- Joins a ball nut to the carriage of a small slide with 40 mm of stroke.
- Datum: the screw's axis (z); x points away from the carriage.
- Nut: plain sleeve, 10 mm across, 13.5 mm long, on a 6 mm screw.
- Carriage plate: flat at x = -19.5, held by two M2 screws at y 3.5, z ±4.
- A rail block fills the space from x -19.5 to -11.5 up to y 0.4, and its rail reaches x -9.5.
- The carrier runs in a pocket 13.6 mm wide and 57.5 mm long, with corners of 3.1 mm radius and its floor at x 6.8.
- A home probe passes on the far side at y 3.8 and needs a 3 × 1 mm magnet facing it.
- Force up to 100 N either way.
- Quantity: 400 a year.

There is room round the nut but hardly any beside the rail block, so the part is a block with a narrow arm. The body is 13 mm wide and 14.5 mm long. The nut is glued into a 10.03 mm bore against a 1 mm floor, with side walls of 1.5 mm, and 1 mm left under the magnet.

Past the block only 5.8 mm of width is left for the arm, which clears the block by 0.3 mm. It keeps the full 14.5 mm along the travel, where the force acts: 100 N on the screw's axis, 19.5 mm from the carriage plate, gives about 10 MPa where the arm meets the plate. Stiffness is what I want here, and 7075 also holds the small M2 threads well.

Outer corners have a radius of 1.5 mm. They meet the pocket's rounded corners 0.8 mm beyond the stroke, which makes a hard stop. The magnet sits flush in a 3.1 mm recess.

The part in build123d (millimetres):

```python
"""Nut carrier."""

import functools
from build123d import *

PITCH = {2: 0.4, 3: 0.5, 4: 0.7, 5: 0.8, 6: 1, 8: 1, 10: 1.5, 16: 1}  # M8 and M16 are fine threads
LEAD_IN = 0.3  # chamfer at the mouth of each fit
BLOCK_W = 20
BLOCK_H = 10
NUT_D = 10
NUT_L = 13.5
CARRIER_W = 13
CARRIER_L = 14.5
RAIL_SEAT = 9.5
RAIL_Y = -2.6
BLOCK_TOP = RAIL_SEAT - BLOCK_H
NUT_HOLE_Y, NUT_HOLE_Z = 10.5, (-4, 4)
LEAD_SCREW_AT = (19, 7)
LEAD_SCREW_D = 6
HOME_PROBE_AT = (28.3, 10.8)


def front(z):
    return Plane.XY.offset(z)


def bores(plane, points, diameter, depth):
    with Locations(plane), Locations(*points):
        Cylinder(diameter / 2, depth, align=(Align.CENTER, Align.CENTER, Align.MAX), mode=Mode.SUBTRACT)


def seats(plane, points, diameter, depth):
    """Reamed or bored fits, with their lead-in."""
    bores(plane, points, diameter, depth)
    with Locations(plane), Locations(*points):
        Cone(diameter / 2, diameter / 2 + LEAD_IN, LEAD_IN, align=(Align.CENTER, Align.CENTER, Align.MAX), mode=Mode.SUBTRACT)


def taps(plane, points, size, depth):
    """Blind threads, drilled two pitches deeper."""
    bores(plane, points, size, depth)
    bores(plane, points, round(size - PITCH[size], 1), depth + 2 * PITCH[size])


def box(xs, ys, zs, mode=Mode.ADD):
    with Locations((sum(xs) / 2, sum(ys) / 2, sum(zs) / 2)):
        Box(abs(xs[1] - xs[0]), abs(ys[1] - ys[0]), abs(zs[1] - zs[0]), mode=mode)


CARRIER_MAGNET = Plane((CARRIER_W / 2, HOME_PROBE_AT[1] - LEAD_SCREW_AT[1], 0), z_dir=(1, 0, 0))


@functools.cache
def make_nut_carrier():
    """About the ball screw; its arm reaches past the block to the carriage, and a magnet in its sole passes the home probe."""
    top, half, (screw_x, screw_y) = BLOCK_TOP - LEAD_SCREW_AT[0], CARRIER_W / 2, LEAD_SCREW_AT
    with BuildPart() as carrier:
        with BuildSketch(Plane.YZ.offset(top)):
            RectangleRounded(CARRIER_W, CARRIER_L, 1.5)
        extrude(amount=half - top)
        box((top, RAIL_SEAT + 0.5 - screw_x), (-CARRIER_W, RAIL_Y + BLOCK_W / 2 + 0.3 - screw_y), (-CARRIER_L, CARRIER_L), Mode.SUBTRACT)
        seats(front(CARRIER_L / 2), [(0, 0)], NUT_D + 0.03, NUT_L)
        bores(front(CARRIER_L / 2), [(0, 0)], LEAD_SCREW_D + 0.5, CARRIER_L)
        taps(Plane((top, NUT_HOLE_Y - screw_y, 0), x_dir=(0, 0, 1), z_dir=(-1, 0, 0)), [(z, 0) for z in NUT_HOLE_Z], 2, 5.5)
        bores(CARRIER_MAGNET, [(0, 0)], 3.1, 1)
    return carrier.part


result = make_nut_carrier()
```
